Upper pivot of a robot thumb that swings through 100°. The cord that bends the thumb comes down exactly on the swing axis, so the pivot has to let it through.
- The thumb's carrier has a 4 mm hole, 2.5 mm deep, that opens below into the room of an idler.
- Above the carrier sits a ball bearing, 4 × 8 × 3 mm, from 0.4 to 3.4 mm over the carrier's top.
- The cord is 0.7 mm thick and runs in a PTFE liner of 1.6 mm outside and 0.9 mm inside, which must stay put.
- Side load at the bearing: about 19 N in a grasp, and under 50 N in a knock. A separate washer takes the thrust.
- The pivot goes in after the carrier, from above, through the bearing.
- 20 a year.

A plain tube does it, turned from stainless 303. The outside is 3.98 mm over its full length. It slides through the bearing's ring and leaves a thin gap for adhesive in the carrier's hole, so one diameter serves both and no shoulder blocks its way in.

Its length is 6 mm: 3.4 mm up to the top of the bearing and 2.6 mm down through the carrier's hole. The bond is short, but it carries no thrust. Even 50 N, acting 1.9 mm above the carrier, is a bending moment of only 95 N mm, or about 16 MPa in the tube.

The bore is 1.5 mm, 0.1 mm under the liner, which is pressed in and stays by its own squeeze. That leaves 1.24 mm of wall. Both ends are chamfered by 0.3 mm outside to lead into ring and hole.

The squeeze also closes the liner's own bore, from 0.9 mm to about 0.71 mm if the liner keeps its length, or 0.79 mm if it can lengthen freely. That is too tight to trust with a 0.7 mm cord, so a 0.8 mm drill is turned through the pressed liner by hand before the cord goes in.

The model, in build123d:

```python
"""Swing journal. The upper journal; the thumb's tendon runs through it, along the swing axis.
z = 0 is its lower end, 2.6 mm below the carrier's top."""

import math
from build123d import *

LINER_D = 1.6
SWING_BEARING = (4, 8, 3)
JOURNAL_D = SWING_BEARING[0] - 0.02
JOURNAL_L = 6
JOURNAL_BORE = LINER_D - 0.1


def across(axis, at):
    """The plane square to an axis; its sketches are in (y, z), (x, z) or (x, y)."""
    return {"x": Plane.YZ.offset(at), "y": Plane.XZ.offset(-at), "z": Plane.XY.offset(at)}[axis]


def prism(axis, sketch, span, mode=Mode.ADD):
    way = {"x": (1, 0, 0), "y": (0, 1, 0), "z": (0, 0, 1)}[axis]
    extrude(across(axis, min(span)) * sketch, abs(span[1] - span[0]), dir=way, mode=mode)


def discs(spots, d):
    with BuildSketch() as sketch:
        with Locations(*spots):
            Circle(d / 2)
    return sketch.sketch


def bore(axis, spots, d, span, lead=0):
    """Holes from the first of span to the second, with a 45 degree lead-in or countersink at the first."""
    prism(axis, discs(spots, d), span, Mode.SUBTRACT)
    if lead:
        inward = math.copysign(lead, span[1] - span[0])
        for spot in spots:
            loft([across(axis, span[0]) * discs([spot], d + 2 * lead), across(axis, span[0] + inward) * discs([spot], d)], mode=Mode.SUBTRACT)


ORIGIN = [(0, 0)]

with BuildPart() as journal:
    Cylinder(JOURNAL_D / 2, JOURNAL_L, align=(Align.CENTER, Align.CENTER, Align.MIN))
    chamfer(journal.edges().filter_by(GeomType.CIRCLE), 0.3)
    bore("z", ORIGIN, JOURNAL_BORE, (0, JOURNAL_L))

result = journal.part
```
